A pod with a navigation lidar sits on a crossbeam at the head of a truck's mast. The beam spans 570 mm between two steel bracket plates. The pod weighs under 5 kg, its weight hangs up to 80 mm in front of the beam's axis, and it must not shake or twist as the truck drives. Two M5 screws, 45 mm to each side of the middle, hold the pod's floor on top. A bundle of cables about 10 mm thick comes through a 32 mm hole in the right bracket, on the beam's axis, and rises through an opening of 80 × 26 in the pod's floor, centred 110 mm right of the middle. Behind, the moving mast passes 38 mm from the axis. Indoor use; 300 a year.

Since the pod hangs in front, the beam must resist twist, and cables have to run through it. A closed square tube does both. I saw 50 × 50 × 5 tube of mild steel S235 to 570 mm and weld its ends to the brackets. It leaves 13 mm to the moving mast.

The load is small: 5 kg at 80 mm is 4 N m of twist. The wall is 5 mm thick for another reason, since it gives the pod's M5 screws six full threads without nuts inside a closed tube.

The cables enter at the open right end and leave through a slot of 80 × 26 in the top wall, right under the opening in the pod's floor. The slot's corners are rounded to 10 mm, and the other three walls stay whole beside it.

The part in CadQuery (millimetres):

```python
"""Bridge beam."""

import cadquery as cq

OUTER_X = (232, 282)
BRIDGE_GAP = 3
BRIDGE_HALF = OUTER_X[1] + BRIDGE_GAP
BEAM = 50
BEAM_T = 5
BEAM_SLOT, POD_SCREW_X = (110, 80, 26), 45


def make_bridge_beam():
    bore = (
        cq.Workplane("XY")
        .box(2 * BRIDGE_HALF, BEAM - 2 * BEAM_T, BEAM - 2 * BEAM_T)
        .edges("|X")
        .fillet(1)
    )
    slot = (
        cq.Workplane("XY", origin=(BEAM_SLOT[0], 0, BEAM / 2 - BEAM_T))
        .box(*BEAM_SLOT[1:], BEAM_T, centered=(True, True, False))
        .edges("|Z")
        .fillet(10)
    )
    screws = (
        cq.Workplane("XY", origin=(0, 0, BEAM / 2))
        .pushPoints([(POD_SCREW_X, 0), (-POD_SCREW_X, 0)])
        .circle(5 / 2)
        .extrude(-BEAM_T)
    )
    return (
        cq.Workplane("XY")
        .box(2 * BRIDGE_HALF, BEAM, BEAM)
        .edges("|X")
        .fillet(BEAM_T + 1)
        .cut(bore)
        .cut(slot)
        .cut(screws)
    )


result = make_bridge_beam()
```
